Inside a robot's carriage a square aluminium mast, 120 mm wide with 8 mm walls, is driven up and down. The part closes the mast's lower end and has two more jobs. One is needed a year. Datum: the mast's axis.

- Top stop: the carriage has a side plate on each side, inner faces at y = ±89 and 15 mm thick, spanning x = -152 to 80. The mast must be halted against their lower edges. The drive can push with 2.7 kN beyond the weight.
- Cable chain 1, 50 mm wide, is centred at x = 0, y = 6. It rises into the mast together with the upright leg of its bracket, whose back is at y = 27. Below, it bends away toward -y; with the mast at its lowest, this bend starts only about 60 mm above the mast's lower end and passes out through the part.
- Cable chain 2, of the same width, is centred at x = 122, y = -34, and rises outside the mast. The back of its bracket is at y = -13.
- Each bracket is fixed from below with two M6 screws, 32 mm apart, 38 mm in +y from its chain's centre.
- Rail beds 1 mm deep are milled into the mast's faces at y = ±60 after the part is welded on. They span x = -10 to 14, and the cutter runs out past the mast's lower end.

All three jobs lie in one plane, so a single 6061 plate does them: laser-cut, welded to the mast and, once the rail beds are milled, anodised with it. Its edges at y = ±58 stay 1 mm clear of the cutter. Its 10 mm takes the brackets' M6 threads right through.

For the stop, two ears reach out to y = ±97 and so catch 8 mm of each side plate. They share 2.7 kN. With a lever of 33 mm from the mast's wall that is 45 N m on a section of 38 x 10 mm, or about 70 MPa. This is the highest stress in the part and the reason the ears are 38 mm wide. The weld at their root softens the 6061 there to a yield of about 110 MPa, which leaves a margin of about 1.6 against this push.

The first chain needs a way in. A slot 56 mm wide, open toward -y to let the chain's bend through, gives it 3 mm at each edge and ends 6 mm behind the bracket. The second chain stays outside, so an arm runs out to x = 165 to hold its bracket, again 6 mm clear of the bracket's back. The arm tapers from the mast to its tip, because only a light chain hangs there.

CAD program (build123d, mm):

```python
"""Mast foot."""

import math
from collections import namedtuple
from functools import cache
from build123d import *

Rail = namedtuple("Rail", "width height block_width block_length top bolts screw thread pitch count")
Z_RAIL = Rail(20, 17.5, 44, 77.5, 30, (18, 16), 5, 6, 60, 9)
MAST_SEAT = (24, 1)
MAST = 120
MAST_FOOT_T = 10
SIDE_Y = MAST / 2 - MAST_SEAT[1] + Z_RAIL.top
LOOP_CHAIN = (50, 32, 88, 36)
LOOPS = [(0, 6), (122, -34)]
BRACKET_T, BRACKET_BOLT = 5, 38
Metric = namedtuple("Metric", "pitch clear head key")
METRIC = {3: Metric(0.5, 3.4, 5.5, 2.5), 4: Metric(0.7, 4.5, 7, 3), 5: Metric(0.8, 5.5, 8.5, 4), 6: Metric(1, 6.6, 10, 5), 8: Metric(1.25, 9, 13, 6),
          10: Metric(1.5, 11, 16, 8), 12: Metric(1.75, 13.5, 18, 10), 16: Metric(2, 17.5, 24, 14)}
UP = (0, 0, 1)
CUT = Mode.SUBTRACT
Hole = namedtuple("Hole", "at along d depth tap thread sink ream tag pitch", defaults=(0, 0, 0, 0, "", 0))


def level(points, z):
    return [(x, y, z) for x, y in points]


def tapped(m, points, along, thread, through=False, pitch=0):
    step = pitch or METRIC[m].pitch
    thread += 2.2 * step * through
    return [Hole(at, along, round(m - step, 1), thread + (0.5 if through else 3 * step), m, thread, pitch=pitch) for at in points]


@cache
def drill_shape(d, depth, tap, thread, sink):
    mouth = [(sink / 2, 0.5), (sink / 2, 0), ((tap or d) / 2, ((tap or d) - sink) / 2)] if sink else [((tap or d) / 2, 0.5)]
    screwed = [(tap / 2, -thread), (d / 2, -thread)] if tap else []
    points = [(0, 0.5), *mouth, *screwed, (d / 2, -depth), (0, -depth - 0.3 * d)]
    return Solid.revolve(Face(Wire.make_polygon([(r, 0, z) for r, z in points])), 360, Axis.Z)


def mouth_of(hole):
    return Location(Plane(hole.at, z_dir=-Vector(hole.along)))


def drilled(builder, *sets):
    """Cuts the holes and ends the piece, which keeps its blank and its hole table for the shop."""
    blank, holes = builder.part, [hole for some in sets for hole in some]
    if holes:
        add([mouth_of(h) * drill_shape(h.ream or h.d, h.depth, h.tap, h.thread, h.sink) for h in holes], mode=CUT, clean=False)
    part = builder.part
    part.blank, part.holes, part.fold = blank, holes, getattr(builder, "fold", None)
    return part


def outline(*corners, plane=Plane.XY):
    """A sketch through corners (x, y) or (x, y, radius)."""
    with BuildSketch(plane) as s:
        with BuildLine():
            Polyline([c[:2] for c in corners], close=True)
        make_face()
        for radius in {c[2] for c in corners if len(c) > 2 and c[2]}:
            fillet([v for v in s.vertices() if any(c[2:] == (radius,) and math.dist(c[:2], (v.X, v.Y)) < 1e-4 for c in corners)], radius)
    face = s.sketch.face()
    return face if face.normal_at().dot(plane.z_dir) > 0 else -face


def bracket_bolts(x, y):
    return [(x + s * 16, y + BRACKET_BOLT) for s in (-1, 1)]


@cache
def make_mast_foot():
    """Its two ears stop the mast at the top of its stroke. One chain rises through its slot, the other beside its arm."""
    h, edge, ear, t = MAST / 2 + 6, MAST / 2 - 2, SIDE_Y + 8, MAST_FOOT_T
    (_, v), (x, y), half, back = *LOOPS, LOOP_CHAIN[0] / 2 + 3, LOOP_CHAIN[1] / 2 + 2 * BRACKET_T + 1
    with BuildPart() as p:
        extrude(outline((-h, -ear, 5), (-half, -ear, 5), (-half, v + back, 3), (half, v + back, 3), (half, -edge), (h, -edge, 8), (h, y + back, 6), (x + 43, y + back, 6),
                        (x + 43, y + back + 30, 6), (h, edge), (-half, edge), (-half, ear, 5), (-h, ear, 5)), t)
        return drilled(p, tapped(6, level([q for at in LOOPS for q in bracket_bolts(*at)], 0), UP, t, True))


result = make_mast_foot()
```
